- Second wheel in the tilt drive of a 7 t welding positioner; it turns the cross shaft.
- Driven by a 23-tooth pinion, module 6, 20°, at 249 mm centres, with 0.8 backlash: the teeth of pinion and gear are each cut 0.4 thin.
- Datum: the inner face of the shaft bearing, measured inward. The pinion's teeth run from 10 to 105.
- Shaft: 90.02 in diameter, with a 25 × 14 key standing 5 proud.
- The bearing's inner ring is 120 across at the datum; the fixed housing round it begins there too.
- A spacer tube, 101.6 across, ends at 170.
- A guard leaves a radius of 193 round the teeth. Its side plate is 109 from the datum, with an opening 147 wide for the hub.
- Torque 6.4 kN·m rated, 9.6 peak, reversing, slow.

The centres settle the tooth count: 2 × 249 / 6 − 23 = 60. That makes the tip diameter 372, inside the guard.

At peak the teeth carry 9.6 / 0.18 = 53 kN. A face 75 wide keeps the root near 280 MPa even with one tooth loaded at its tip, so I choose 42CrMo4 with hardened teeth. They lie from 16 to 91, wholly within the pinion's width and clear of the fixed housing.

The hub fills all 170 between bearing and spacer. It is 135 across where it passes the guard. At the bearing it steps down to 108, so that it presses on the inner ring alone.

The bore is ground to 89.94 and the gear shrunk on. The 0.08 of grip gives about 50 MPa; over 170 mm at a friction of 0.1 that holds some 11 kN·m, above the peak. The broached keyway backs it up. The blank is turned before hobbing.

CAD program (CadQuery, mm):

```python
"""Drive gear. Its end at the spacer is on z = 0; the bearing's face, from which the brief measures inward, is at z = 170."""

from math import acos, atan2, cos, degrees, hypot, pi, radians, sin, tan
import cadquery as cq


def polar(radius, angle):
    return radius * cos(radians(angle)), radius * sin(radians(angle))


MODULE, PRESSURE_ANGLE, BACKLASH = 6, 20, 0.4
HOB_TIP = MODULE / 4
DRIVE_GEAR_TEETH = 60


def tip(teeth):
    return MODULE * (teeth + 2)


SHAFT_D = 90
HUB_L, HUB_D, HUB_NOSE, HUB_NOSE_D = 170, 135, 16, 108
DRIVE_GEAR_W = 75
SHRINK = 0.06  # gears go on at 150 C; their grip carries the peak torque, and the keys back it up
SHAFT_KEY_W, SHAFT_KEY_IN_HUB = 25, 5.4
EDGE = 1


def gear_sketch(teeth):
    """A whole wheel of involute teeth, one of them on +x."""
    pitch_r, alpha, step = MODULE * teeth / 2, radians(PRESSURE_ANGLE), 360 / teeth
    top, depth, thick = pitch_r + MODULE, 1.25 * MODULE - HOB_TIP, pi * MODULE / 2 - BACKLASH
    land = (pi * MODULE - thick) / 2 - depth * tan(alpha) - HOB_TIP / cos(alpha)

    def involute(r):
        a = acos(pitch_r * cos(alpha) / r)
        return tan(a) - a

    def root(lean):
        """(radius, angle) of the fillet that the hob's rounded tip leaves."""
        x, y = depth * tan(lean) + HOB_TIP * sin(lean), pitch_r - depth - HOB_TIP * cos(lean)
        return hypot(x, y), step / 2 - degrees(atan2(x, y) - (depth * tan(lean) - land) / pitch_r)

    flank = [root(radians(a)) for a in (0, 20, 40, 55, 65, 90 - PRESSURE_ANGLE)]
    radii = [flank[-1][0] + (top - flank[-1][0]) * (k / 5) ** 1.3 for k in range(1, 6)]
    flank += [(r, degrees(thick / 2 / pitch_r + involute(pitch_r) - involute(r))) for r in radii]

    root_r, root_angle = flank[0]
    wheel = cq.Workplane("XY").moveTo(*polar(root_r, -root_angle))
    for k in range(teeth):
        middle = k * step
        wheel = (
            wheel
            .spline([polar(r, middle - a) for r, a in flank[1:]], includeCurrent=True)
            .threePointArc(polar(top, middle), polar(top, middle + flank[-1][1]))
            .spline([polar(r, middle + a) for r, a in flank[-2::-1]], includeCurrent=True)
            .threePointArc(polar(root_r, middle + step / 2), polar(root_r, middle + step - root_angle))
        )
    return wheel.close()


bore_r, hub_r, nose_r = (SHAFT_D - SHRINK) / 2, HUB_D / 2, HUB_NOSE_D / 2
tip_r = tip(DRIVE_GEAR_TEETH) / 2
gear_end = HUB_L - HUB_NOSE
gear_start = gear_end - DRIVE_GEAR_W

# (radius, z) of the turned blank, with a chamfer at each edge
blank = (
    cq.Workplane("XZ")
    .polyline([
        (hub_r - EDGE, 0), (hub_r, EDGE), (hub_r, gear_start),
        (tip_r - EDGE, gear_start), (tip_r, gear_start + EDGE),
        (tip_r, gear_end - EDGE), (tip_r - EDGE, gear_end),
        (nose_r, gear_end), (nose_r, HUB_L - EDGE), (nose_r - EDGE, HUB_L),
        (bore_r + EDGE, HUB_L), (bore_r, HUB_L - EDGE),
        (bore_r, EDGE), (bore_r + EDGE, 0),
    ])
    .close()
    .revolve(360, (0, 0), (0, 1))
)

keyway = cq.Workplane("XY").box(
    SHAFT_D / 2 + SHAFT_KEY_IN_HUB, SHAFT_KEY_W + 0.04, HUB_L, centered=(False, True, False)
)

result = gear_sketch(DRIVE_GEAR_TEETH).extrude(HUB_L).intersect(blank).cut(keyway)
```
